In a wearable chair, a 22 mm nylon ball joins each folding leg to the bridge between them, and this part closes the socket over it. Taking the ball's centre as datum, the leg provides the other half of the socket on a post whose flat face lies in the plane through that centre, is 11 mm wide, runs down to 34 mm below it and is up to 9 mm deep there. The ball's 11 mm neck leaves to the left on one leg and to the right on the other and must swing 41° every way; forced further, at roughly 80 N, the ball must come out whole and go back with a push, 40,000 parts a year being needed for outdoor use.

The cap is a spring as much as a cover, so I mould it in acetal, which flexes repeatedly and slides well on nylon.

Two 2.9 mm screws hold it by its tail alone, 19 and 30 mm below the ball. That leaves the hoop over the ball free to lift. The hoop is 2.8 mm thick at its tip and grows to 4.4 mm toward the tail, where it is bent most. A rib on each side of the screw heads stiffens the tail, so that the bending stays in the hoop.

The seat has 0.1 mm of play round the ball. At each side a lip only 0.5 mm high holds the ball in; when the neck is forced, the ball rides over it. Both mouths flare at 41° for the neck's swing, and because they are alike one moulding serves either leg.

The part in FreeCAD (millimetres):

```python
"""Socket cap. A springy jaw over a bridge ball, screwed down by its ribbed tail alone. It lies under z = 0, with the ball's centre at the origin; Y points up the leg, so the tail runs down toward -Y, and Z points into the leg's post."""

import FreeCAD as App
import Part
from FreeCAD import Vector
from math import cos, radians, tan

DRAFT = 0.6
PLAY = 0.2
WALL = 3
BALL_D = 22
NECK_D = 11
BALL_SWING, BALL_CATCH = 41, 0.5  # of a neck in its socket's mouth, and the height of the lip in the leg's half and in the cap
CRADLE_W = 11
HOOP_R = 14
CAP_L, CAP_RIB, CAP_RIB_H, CAP_SWELL = 34, 2, 9, 0.8  # its hoop thickens toward the tail
CAP_SCREW, CAP_SCREWS = (2.9, 9.5), [(0, -19), (0, -30)]

X = Vector(1, 0, 0)


def span(x0, x1, y0, y1, z):
    """A rectangle between limits."""
    return Part.makePolygon([Vector(x0, y0, z), Vector(x1, y0, z), Vector(x1, y1, z), Vector(x0, y1, z), Vector(x0, y0, z)])


def drafted(x0, x1, y0, y1, depth, taper):
    """A block from z = 0 down, narrowing by the taper on each side."""
    inset = depth * tan(radians(taper))
    top = span(x0, x1, y0, y1, 0)
    bottom = span(x0 + inset, x1 - inset, y0 + inset, y1 - inset, -depth)
    return Part.makeLoft([top, bottom], True, True)


def ball_seat(side):
    """The room for a bridge ball in the half socket on that side of z = 0: a flared mouth each way for its neck, and a way out over a low lip."""
    throat = NECK_D / 2 / cos(radians(BALL_SWING))
    mouth = throat + CRADLE_W * tan(radians(BALL_SWING))
    ball = Part.makeSphere((BALL_D + PLAY) / 2, Vector(0, 0, 0), X)
    mouths = [
        Part.makeCone(mouth, throat, CRADLE_W, Vector(-CRADLE_W, 0, 0), X),
        Part.makeCone(throat, mouth, CRADLE_W, Vector(0, 0, 0), X),
    ]
    way_out = Part.makeCylinder(BALL_D / 2 + PLAY, 2 * CRADLE_W, Vector(-CRADLE_W, 0, -side * (BALL_CATCH + PLAY)), X)
    return ball.multiFuse(mouths + [way_out])


# a rib on each side of the screws' heads
corners = [(0, -1), (-4, -HOOP_R), (CAP_SCREWS[0][1], -CAP_RIB_H), (-CAP_L, -WALL - 1), (-CAP_L, -1), (0, -1)]
profile = Part.makePolygon([Vector(-CRADLE_W, y, z) for y, z in corners])
ribs = Part.Face(profile).extrude(Vector(2 * CRADLE_W, 0, 0))
gap = CRADLE_W / 2 - CAP_RIB
ribs = ribs.cut(drafted(-gap, gap, -1.5 * CAP_L, 1.5 * CAP_L, HOOP_R, -DRAFT))

hoop = Part.makeCylinder(HOOP_R + CAP_SWELL, 2 * CRADLE_W, Vector(-CRADLE_W, -CAP_SWELL, 0), X)
tail = Part.makeBox(2 * CRADLE_W, CAP_L, WALL, Vector(-CRADLE_W, -CAP_L, -WALL))
cap = ribs.multiFuse([hoop, tail]).removeSplitter()

cap = cap.common(drafted(-CRADLE_W / 2, CRADLE_W / 2, PLAY - CAP_L, 2 * HOOP_R, HOOP_R + 1, 1))
cap = cap.cut(ball_seat(-1))
for x, y in CAP_SCREWS:
    cap = cap.cut(Part.makeCylinder(CAP_SCREW[0] / 2 + 0.15, 2 * HOOP_R, Vector(x, y, -HOOP_R)))

result = cap.removeSplitter()
Part.show(result)
```
